A nose pad for spectacles has a pierced lug, which needs a holder at the end of a wire arm. Put the datum on the axis of the pad's screw, at mid-thickness of the lug: x away from the nose, y back along the screw, z up.

- The lug is 2.3 mm high and 1.1 mm thick, with a round end about its 1.4 mm hole. It comes from the -x side. The back of the pad lies at x = -2.
- The screw is M1.2 x 0.25, 3 mm long under a 1.8 mm head, and enters from behind.
- The arm, a 1.0 mm steel wire, comes down along z and ends at z = 1.85.
- The pad must rock about the screw by at least 5° either way, and then stop.
- The nose pushes the pad with up to 1 N.
- The holder sits close to skin and sweat, and is gold coloured, with no sharp corners toward the face.
- 100,000 are needed a year.

The lug hangs in a pocket that is open toward the nose. The pocket is 1.3 mm wide for the 1.1 mm lug, and 2.7 mm high. This leaves 0.2 mm above and below the lug at the mouth, 1.4 mm from the screw, so the pad rocks about 7.5° before the walls stop it.

The screw passes through a 1.3 mm hole in the 0.5 mm rear wall and threads into the front wall. That wall is 1.2 mm thick, for about four full threads. Outside, the box is 3.0 mm along the screw, so a 3 mm screw ends flush.

The top is flat where the wire arrives, for a resistance weld. The far corners have a 1.4 mm radius, and the outer edges are rounded by 0.45 mm.

Stainless 316 resists sweat and is strong enough for 1 N. Metal injection moulding, with a slide for the pocket, forms the thin walls. The box is drilled and tapped while still loose, because it is easier to hold before welding. It is gold plated afterwards.

The part in CadQuery (millimetres):

```python
"""Pad box."""

import cadquery as cq

BOX_H, BOX_MOUTH, BOX_BACK, BOX_CORNER_R, BOX_EDGE_R = 3.7, 1.4, 1.9, 1.4, 0.45
BOX_FRONT_WALL, BOX_REAR_WALL, BOX_WALL, POCKET_W = 1.2, 0.5, 0.5, 1.3  # for standard screw-on pads
PAD_SCREW = dict(d=1.2, pitch=0.25, length=3, head=1.8, high=0.7, slot=0.3, clear=1.3, grams=0.033)
BOX_FRONT, BOX_REAR = -POCKET_W / 2 - BOX_FRONT_WALL, POCKET_W / 2 + BOX_REAR_WALL


def pad_pocket(length):
    return (
        cq.Workplane("XY")
        .box(length, POCKET_W, BOX_H - 2 * BOX_WALL)
        .edges("|Y")
        .fillet(BOX_CORNER_R - BOX_WALL)
        .translate((BOX_BACK - BOX_WALL - length / 2, 0, 0))
    )


def make_pad_box_blank():
    """Origin on the screw's axis (y); the pocket opens toward the nose (-x)."""
    return (
        cq.Workplane("XZ", origin=(0, BOX_REAR, 0))
        .moveTo((BOX_BACK - BOX_MOUTH) / 2, 0)
        .rect(BOX_MOUTH + BOX_BACK, BOX_H)
        .extrude(BOX_REAR - BOX_FRONT)
        .edges("|Y and >X")
        .fillet(BOX_CORNER_R)
        .faces("|Y")
        .edges("not <X")
        .fillet(BOX_EDGE_R)
        .cut(pad_pocket(2 * BOX_H))
    )


result = (
    make_pad_box_blank()
    .copyWorkplane(cq.Workplane("ZX", origin=(0, BOX_REAR, 0)))
    .pushPoints([(0, 0)])
    .hole(PAD_SCREW["d"])  # tapped M1.2 in the front wall
    .pushPoints([(0, 0)])
    .hole(PAD_SCREW["clear"], BOX_REAR)
)
```
